Furniture and skirting boards should survive our floor robot, and so should its white bumper. We need a soft facing for that bumper. The robot is 3.5 kg and hits at up to 0.3 m/s, many times a day.

All sizes are from the robot's centre on the floor, y forward and z up. The bumper is a cone: radius 170 at z 14, leaning in 1.5°, present from z 19 to 75.5 and wherever y is more than 9. A dark sensor window is fixed on it, 1.9 mm thick. It covers z 30.2 to 57.8 all round the front, from y 32.2 on one side to y 32.2 on the other, with 2 mm corners. It must stay uncovered, and shouldn't take the knocks. Make 200,000 a year.

The knock is ½ × 3.5 × 0.3² = 0.16 J, so I want an elastic skin that doesn't mark walls: TPE, injection moulded. An even 2 mm would be 0.1 mm more than the window, and a wall that rises from the floor would meet the lower band first. But the bumper leans in: the upper band would reach only radius 170.8, and the window's foot reaches 171.5. So a cupboard or sofa front that ends between z 30 and 54 would strike the window. The pad's outside therefore stands upright at radius 172.5, which makes the pad 2.6 mm thick at the foot and 4.1 mm at the top. The window lies 1 mm back, which leaves the pad room to give.

The pad runs up to z 74.5. If it ended at z 65, a front that ends between there and z 75.5 would pass over it and strike the bare bumper. One that ends in the last millimetre still does: it strikes the bumper's rim, which is bevelled and gives the pad no seat.

It is one frame round the window, with a 0.2 mm gap. There is a 10.5 mm band below, a 16.5 mm band above, and a broad panel at each end. One piece leaves no joints at the front to peel.

Its back has the bumper's own cone. The ends stop at y 13. There the surface still leans asin(13/170) = 4.4° to a straight forward pull, so the pad comes off its core without slides. The upper and lower edges slope in by 0.6 mm over 0.8 mm, and the outer corners have a 3 mm radius. That leaves a square step of 2 mm at the foot and 3.5 mm at the top, where things can still catch and peel the pad. So it must be glued down right to its edges.

CAD program (CadQuery, mm):

```python
"""Bumper pad."""

import math
import cadquery as cq

BODY_R, SKIRT_Z, LEAN = 170, 14, 1.5
PAD_Y, PAD_Z, PAD_R = 13, (19.5, 74.5), 172.5  # its outside stands upright, 1 mm proud of the window's foot
WINDOW_Y = 32
WINDOW_Z = (30, 58)
FAR = 200  # beyond the body


def slope(rise, angle):
    return rise * math.tan(math.radians(angle))


def skin_r(z):
    return BODY_R - slope(z - SKIRT_Z, LEAN)


def rear_opening(y, heights, r):
    """A round-cornered field on the bumper, as seen from the side, that begins at y."""
    return (
        cq.Workplane("XY", origin=(0, y, heights[0]))
        .box(2 * FAR, FAR - y, heights[1] - heights[0], centered=(True, False, False))
        .edges("|X")
        .fillet(r)
    )


low, high = PAD_Z
rubber = (
    cq.Workplane("XZ")
    .polyline([(skin_r(low), low), (PAD_R - 0.6, low), (PAD_R, low + 0.8), (PAD_R, high - 0.8),
               (PAD_R - 0.6, high), (skin_r(high), high)])
    .close()
    .revolve(360, (0, 0, 0), (0, 1, 0))
    .intersect(rear_opening(PAD_Y, PAD_Z, 3))
    .cut(rear_opening(WINDOW_Y, WINDOW_Z, 2))
)

result = rubber
```
